Floor of a six-arm spraying drone's hub, 200 a year. Datum: hub centre, +y to the tail, arm rays every 60° from +x.

- Arms: M3 screws at radius 125 and 197, 21 mm either side of each ray. With the roof plate it holds 80 N upward at radius 700.
- M3 spacers above, at radius 172 midway between rays.
- Lying flat below: leg feet over x ±122 to ±168, y ±60 to ±84, threads at x ±128 and ±158, y ±65 and ±79; a radar bracket over x ±43, forward of y −158, screws at (±30, −172).
- Board posts, M3: (±48, ±26).
- M12 cable glands: (±33, 163), (±57, 163), (−104, −70), (−108, −45).
- Walls 2 mm thick, 187.5 from centre between rays, with 20 mm tabs 45 either side of their middle, entering 1.4 mm.
- Rain; water inside must escape. A barometer inside needs the outside air's pressure. Live 44 V leads. Low price.

The plate has to join arms, legs and walls cheaply, and must not short a chafed lead. I choose 3 mm phenolic laminate, which insulates, and rout it from sheet, since the whole shape is a flat outline with holes.

Each arm turns 80 N at radius 700 into a pair of forces over the 72 mm between its screw rows: 80 x 575 / 72 = 640 N at the outer row. The outline therefore runs out to radius 203 at each arm, 64 mm wide there, so that the outer screws keep material round them.

The six spacer holes are countersunk from below, because the leg feet and the radar bracket overlap five of them and must lie flat. Wall slots are 24.5 x 2.3 mm, which leaves 0.15 mm on each face of a tab for sealant. Glands get 12.3 mm holes. Two 3 mm drains at (0, ±140) stay clear of the bracket. The rear edge bulges into a shallow rounded tail with one more 3.4 mm hole.

The model, in CadQuery:

```python
"""Bottom plate. The origin is under the hub's centre, with the plate's underside on z = 0."""

from math import cos, radians, sin
import cadquery as cq

ARMS, ARM_STEP = 6, 60
PLATE_T = 3
HUB_R, HUB_FLAT = 203, 64
TAIL_W, TAIL_Y, TAIL_HOLE_Y = 104, 199, 194  # the bottom plate's rounded tail
WALL_R = 187.5
TAB_AT = 45
SLOT_L = 24.5
SLOT_W = 2.3
CLAMP_R = 125
CLAMP_SCREW_Y = 21
ROOT_R = 197
M3_CLEAR = 3.4
M3_SINK = 6.8
PACK_GLAND_X, PACK_GLAND_Y, SPRAY_GLANDS = (57, 33, -33, -57), 163, ((-104, -70), (-108, -45))  # a gland for each lead
GLAND_HOLE = 12.3
FLOOR_DRAINS, FLOOR_DRAIN_D = ((0, 140), (0, -140)), 3  # they also vent the hub for the barometer
DOME_SCREW_R = 172
BOARD_HOLES = ((48, 26), (-48, 26), (-48, -26), (48, -26))
RADAR_FIX = ((30, -172), (-30, -172))
LEG_X = 155
LEG_Y = 72
SOCKET_SCREWS = ((-27, 7), (-27, -7), (3, 7), (3, -7))


def polar(r, angle, side=0):
    """The point r out along a ray at that angle, and side to the left of it."""
    a = radians(angle)
    return (r * cos(a) - side * sin(a), r * sin(a) + side * cos(a))


ARM_ANGLES = [ARM_STEP * k for k in range(ARMS)]
WALL_ANGLES = [a + ARM_STEP / 2 for a in ARM_ANGLES]
CLAMP_HOLES, ROOT_HOLES = ([polar(r, a, s * CLAMP_SCREW_Y) for a in ARM_ANGLES for s in (1, -1)] for r in (CLAMP_R, ROOT_R))
DOME_HOLES = [polar(DOME_SCREW_R, a) for a in WALL_ANGLES]
CORNERS = ((1, 1), (-1, 1), (-1, -1), (1, -1))
SOCKET_HOLES = [(sx * (LEG_X + x), sy * LEG_Y + y) for sx, sy in CORNERS for x, y in SOCKET_SCREWS]
GLANDS = [*((x, PACK_GLAND_Y) for x in PACK_GLAND_X), *SPRAY_GLANDS]

hub = (
    cq.Workplane("XY")
    .polyline([polar(HUB_R, a, side * HUB_FLAT / 2) for a in ARM_ANGLES for side in (-1, 1)])
    .close()
    .extrude(PLATE_T)
    .edges("|Z")
    .fillet(6)
)

edge = polar(HUB_R, ARM_STEP, HUB_FLAT / 2)[1]
tail = (
    cq.Workplane("XY")
    .moveTo(TAIL_W / 2, edge)
    .threePointArc((0, TAIL_Y), (-TAIL_W / 2, edge))
    .lineTo(0, WALL_R)
    .close()
    .extrude(PLATE_T)
)

plate = (
    hub.union(tail)
    .faces(">Z")
    .workplane(origin=(0, 0, 0))
    .pushPoints([*CLAMP_HOLES, *ROOT_HOLES, *SOCKET_HOLES, *BOARD_HOLES, *RADAR_FIX, (0, TAIL_HOLE_Y)])
    .hole(M3_CLEAR)
    .pushPoints(GLANDS)
    .hole(GLAND_HOLE)
    .pushPoints(FLOOR_DRAINS)
    .hole(FLOOR_DRAIN_D)
)

for a in WALL_ANGLES:
    plate = (
        plate.pushPoints([polar(WALL_R, a, side * TAB_AT) for side in (1, -1)])
        .slot2D(SLOT_L, SLOT_W, a + 90)
        .cutBlind(-PLATE_T)
    )

# the dome's screws are sunk into the underside
result = (
    plate.faces("<Z")
    .workplane(origin=(0, 0, 0))
    .pushPoints(DOME_HOLES)
    .cskHole(M3_CLEAR, M3_SINK, 90)
)
```
